As a satellite's folded solar wing springs open, the tip of its outer panel slides down the body's side. This part takes the rubbing, so that the solar cells never touch. Each stack has two such wings, so two are needed a year.

- It sits on the cell side of a flat, painted aluminium panel, at the middle of the tip edge.
- Free strip there: 5 mm from the edge to the nearest cell, and 99 mm along the edge between the neighbouring cells.
- The cells stand 0.5 mm above the panel.
- It slides on a thin, embossed PET film, which must not tear.
- Contact force about 1.5 N, for one opening in flight and some rehearsals.
- Vacuum; the panel's back must stay free of fasteners.

The film is the delicate side, so the skid is of PET too: it is no harder than what it rubs on. At 1.5 N and a few openings, wear doesn't matter.

A strip 4 mm wide fits the 5 mm margin, with its outer side flush with the panel's edge and 1 mm left to the cell. It is 2.5 mm high and so stands 2 mm above the cells. The length of 90 mm spans several of the film's creases, so it rides on their crests, and it leaves 4.5 mm to the cells at either end.

The long edges are rounded to 0.8 mm so that none cuts the film. The flat underside is bonded with epoxy, which keeps the panel's back clear. Two short pieces are simply sawn from strip. Left square, their ends would drag sharp edges and corners over the film's creases and could cut it. So both ends are rounded to 0.8 mm all round as well, with a file and fine abrasive paper, before the skids are bonded on. With all edges alike, either broad side can face the film.

The part in OpenSCAD (millimetres):

```openscad
// Wing skid. While the wing opens, its tip slides down the blanket on this strip, which keeps the cells off it

$fn = 96;

SKID_L = 90;
SKID_W = 4;
SKID_H = 2.5;
SKID_R = 0.8;

// the ends are rounded too, so that nothing sharp drags over the film
module rounded_box(l, w, h, r) {
    hull()
        for (x = [-1, 1], y = [-1, 1], z = [-1, 1])
            translate([x * (l / 2 - r), y * (w / 2 - r), z * (h / 2 - r)])
                sphere(r);
}

rounded_box(SKID_L, SKID_W, SKID_H, SKID_R);
```
